- Job: the fixed half of the end stop for a welding robot's turning base, hit from either side.
- Datum: the base's flat top face, 184 mm from the turning axis.
- Moving half: a dog with parallel sides, 36 mm wide, between radii 140 and 194 mm. Its underside runs 2 mm above the top face.
- A rubber pad, 12 mm thick, is glued to each side of the block. The dog must meet it flat, 13.5° short of the block's centreline.
- Other turning parts pass 16 mm above the face.
- The base is grey iron. An area of 40 × 140 mm, its long side across the radius, may be recessed by up to 14 mm. Below that are 18 mm of iron for threads.
- Loads: 1,225 N m from the drive on the rubber. In a runaway the rubber is crushed, and the estimated blow is 100 kN.
- 300 a year.

Screws alone shouldn't take 100 kN in shear, so the block is a tooth on a long foot sunk in the base. The foot is 36 × 132 × 15 mm, and the pocket's end wall takes the blow: on the 19 mm flat between the rounded corners, 100,000 / (19 × 14) ≈ 380 MPa in compression, about half of what grey iron bears.

The tooth rises 13 mm above the foot and ends 2 mm below the passing parts. Its flanks lean 13.5° from the radius, so the dog lands flat on the pad. They stand 26.6 mm apart at mid-length.

The dog's contact centres 7 mm above the foot. On that mean width, bending is 100,000 × 7 / (36 × 26.6² / 6) = 165 MPa, which tempered 42CrMo4 bears.

Four M8 screws only stop the foot from tipping, so the outer pair is 112 mm apart. Their heads sink into 8.5 mm counterbores. The block is milled from flat bar bought already tempered, then blackened.

The part in FreeCAD (millimetres):

```python
"""Stop block. z = 0 is the foot's underside, 14 mm below the base's top face; x points away from the turning axis, which is 184 mm from the origin."""

import math
import FreeCAD as App
import Part
from FreeCAD import Vector

DOG = (140, 194, 36, 200)  # from x, to x, wide, top

METRIC = {8: (1.25, 9, 13, 6, 15)}

STOP_FOOT = (36, 132, 15)
STOP_HEIGHT = 28
STOP_CORNER = 8.5
STOP_R = 184
STOP_ANGLE = 13.5
BUFFER_SHEET = 12
STOP_FLANK = STOP_R * math.tan(math.radians(STOP_ANGLE)) - (DOG[2] / 2 + BUFFER_SHEET) / math.cos(math.radians(STOP_ANGLE))
STOP_FLANKS = [
    App.Placement(Vector(0, way * STOP_FLANK, 0), App.Rotation(Vector(0, 0, 1), way * STOP_ANGLE + 90 * (1 - way)))
    for way in (1, -1)
]  # y points out of the tooth
STOP_SCREWS = [(0, y) for y in (-56, -38, 38, 56)]
STOP_GRIP = 6.5

w, h, foot = STOP_FOOT
part = Part.makeBox(w, h, STOP_HEIGHT, Vector(-w / 2, -h / 2, 0))
part = part.makeFillet(STOP_CORNER, [e for e in part.Edges if e.BoundBox.ZLength > STOP_HEIGHT / 2])

for side in STOP_FLANKS:
    waste = Part.makeBox(2 * w, h, STOP_HEIGHT - foot, Vector(-w, 0, foot))
    part = part.cut(waste.transformed(side.toMatrix()))

through, counterbore = METRIC[8][1], METRIC[8][4]
for x, y in STOP_SCREWS:
    part = part.cut(Part.makeCylinder(through / 2, STOP_GRIP + 1, Vector(x, y, -0.5)))
    part = part.cut(Part.makeCylinder(counterbore / 2, foot, Vector(x, y, STOP_GRIP)))

result = part.removeSplitter()
Part.show(result)
```
